Two copper bars share out a drone's battery current, 470 A at full thrust and 640 A briefly, at up to 78 V. Design the open box that holds and separates them, 500 a year.

Datum: the aircraft's middle, on the bars' centre line, at the tray's top face. Each bar is 99 long, 15 deep and 8 mm high, centred 52.5 mm left (plus) or right. Cable lugs are screwed on top and leave forward: 15 mm wide and 12.3 mm high at 11 and 28.5 mm from the middle, and 10 mm wide at 44.5, 57.5, 70.5 and 83.5 mm. Lugs 10 mm wide leave rearward at 96.5 right and 126.5 left. The left one sits on a fuse, whose far end needs a 7 x 8 mm threaded insert.

Tray screws, M4: 111 right / 3 back, and 112 left / 17 back. A flat lid has 4.2 mm thread-forming screws at 107.5 right / 13 forward and 114 left / 14 forward. A board begins 14 mm behind the line, up to 95 mm either side.

A loose lug must never bridge the poles.

A short here would feed a fire from the whole battery, so the material is a flame-retardant, glass-filled PBT, which also insulates well and stays stiff when warm. The bars add little heat: 470 A through 14 micro-ohms is 3 W each. Injection moulding forms all the small ribs at once.

The box is 241 mm long, 28 mm deep and 23.5 mm high, with outer walls that taper from 2.4 mm at the floor to 1.9 mm at the rim. A full-height wall stands between the poles, in the 6 mm between the bars' ends. The front is open, because that is where the cables leave.

Ribs 1.9 mm thick stand in front of the bars, beside each forward lug. They keep the bar from sliding forward and stop a lug from turning while its screw is tightened. Nothing moulded holds a bar down, so each is glued to the floor. Two notches in the back wall let the rearward lugs out.

A boss beyond the plus bar holds the fuse's insert, and two posts take the lid's screws. Two ears outside the walls meet the tray's screws.

The part in build123d (millimetres):

```python
"""Bus tub. Open to the front. A full wall parts the poles, and ribs hold each bar and keep its lugs from turning; the feed's fuse lies at the plus end."""

from math import radians, tan
from build123d import *

CLEAR = {3: 3.4, 4: 4.5, 5: 5.5, 6: 6.6, 8: 9}  # clearance holes of metric screws
PILOT = 3.4
SIDES = (1, -1)
LUG = (10, 1.5, 7, 8, 17)
PACK_LUG = (15, 3, 12, 10, 24)
BUS_XS = (-105, 136)
BUS_YS = (-18, 10.2)
BUS_H = 23.5
BUS_WALL = 2.4
BUS_BAR = (99, 15, 8)
BUS_BAR_X = 52.5
BUS_EARS = [(-111, 3), (112, 17)]
BUS_LID_SCREWS = [(-107.5, -13), (114, -14)]
FUSE_PITCH = 30
FUSE_TAB = 0.8
INSERT_OD = 7
PACK_LEAD_XS = (11, 28.5)
ROTOR_LEAD_XS = (44.5, 57.5, 70.5, 83.5)
FEED_LEAD_X = 96.5
ADD = Mode.ADD
CUT = Mode.SUBTRACT


def oblong(x0, x1, y0, y1):
    return [(x0, y0), (x1, y0), (x1, y1), (x0, y1)]


def inset(points, by):
    """The outline with every side moved in."""
    ring = [Vector(*p[:2]) for p in points]
    hand = 1 if sum(a.cross(b).Z for a, b in zip(ring, ring[1:] + ring[:1])) > 0 else -1
    normals = [Vector(0, 0, hand).cross(b - a).normalized() for a, b in zip(ring, ring[1:] + ring[:1])]
    moved = [p + (m + n) * (by / (1 + m.dot(n))) for p, m, n in zip(ring, normals[-1:] + normals, normals)]
    return [(p.X, p.Y) for p in moved]


def outline(points, plane=Plane.XY):
    """A sketch of straight sides; a third number rounds that corner."""
    with BuildSketch(plane) as sketch:
        with BuildLine():
            Polyline(*(p[:2] for p in points), close=True)
        make_face()
        for x, y, radius in (p for p in points if len(p) > 2 and p[2]):
            fillet(sketch.vertices().sort_by_distance((x, y, 0))[0], radius)
    return sketch.sketch


def ruled(rings, mode=ADD):
    """A ruled loft through closed rings of corners."""
    add(Solid.make_loft([Wire.make_polygon(ring) for ring in rings], ruled=True), mode=mode)


def drafted(points, z0, z1, draft, plane=Plane.XY, mode=ADD):
    """Extrudes an outline from z0 to z1, narrowing by the draft angle."""
    far = inset(points, abs(z1 - z0) * tan(radians(draft)))
    ruled([[plane.from_local_coords((*p[:2], z)) for p in ring] for ring, z in ((points, z0), (far, z1))], mode)


def turned(profile, place=Location(), mode=ADD):
    """Revolves a profile of (radius, height) about the z axis of a place."""
    plane = Plane(place)
    revolve(outline(profile, Plane(plane.origin, plane.x_dir, -plane.y_dir)), Axis(plane.origin, plane.z_dir), mode=mode)


def boss(d, z0, z1, place=Location(), draft=0, mode=ADD):
    """A round of diameter d at z0 that narrows toward z1 by the draft angle."""
    turned([(0, z0), (d / 2, z0), (d / 2 - abs(z1 - z0) * tan(radians(draft)), z1), (0, z1)], place, mode)


BUS_FLOOR = 2.4
BUS_TOP, FUSE_X = BUS_FLOOR + BUS_BAR[2], FEED_LEAD_X + FUSE_PITCH
FEED_LUGS = [Pos(FUSE_X, 0, BUS_TOP + FUSE_TAB) * Rot(0, 0, 90), Pos(-FEED_LEAD_X, 0, BUS_TOP) * Rot(0, 0, 90)]

(x0, x1), (front, back), rib, edge = BUS_XS, BUS_YS, BUS_WALL * 0.4, BUS_BAR[1] / 2 + 0.2
halves = [(x, size[0] / 2 + 0.5) for xs, size in ((PACK_LEAD_XS, PACK_LUG), (ROTOR_LEAD_XS, LUG)) for x in xs]
with BuildPart() as tub:
    drafted(oblong(x0, x1, front, back), 0, BUS_H, 0.6)
    for inner, outer in ((BUS_WALL / 2 + 0.2, x1 - BUS_WALL), (-BUS_WALL / 2 - 0.2, x0 + BUS_WALL)):
        drafted(oblong(inner, outer, front - 2, back - BUS_WALL), BUS_FLOOR, BUS_H, -0.6, mode=CUT)
    for side in SIDES:
        for x, half in halves:
            middle = side * (x + half + rib)
            drafted(oblong(middle - rib, middle + rib, front + 0.6, -edge), BUS_FLOOR, BUS_TOP + 5, 0.6)
    bar_end = BUS_BAR_X + BUS_BAR[0] / 2 + 0.3
    drafted(oblong(bar_end, bar_end + 2 * rib, -edge, back - 1), BUS_FLOOR, BUS_TOP - 1, 0.6)
    boss(INSERT_OD + 5, BUS_FLOOR, BUS_TOP - 0.2, Pos(FUSE_X, 0), draft=0.6)
    boss(INSERT_OD - 0.1, BUS_FLOOR, BUS_TOP, Pos(FUSE_X, 0), mode=CUT)
    for lug in FEED_LUGS:
        x = lug.position.X
        drafted(oblong(x - LUG[0] / 2 - 0.4, x + LUG[0] / 2 + 0.4, edge - 1, back + 1), BUS_TOP - 0.5, BUS_H, -0.6, mode=CUT)
    for spot in BUS_LID_SCREWS:
        boss(8.4, 0, BUS_H, Pos(*spot), draft=0.6)
        boss(PILOT + 0.15, BUS_H, BUS_FLOOR, Pos(*spot), draft=0.5, mode=CUT)
    for x, y in BUS_EARS:
        drafted(oblong(x - 7, x + 7, y - 7.5, y + 7), 0, BUS_FLOOR, 3)
        boss(CLEAR[4], 0, BUS_FLOOR, Pos(x, y), mode=CUT)

result = tub.part
```
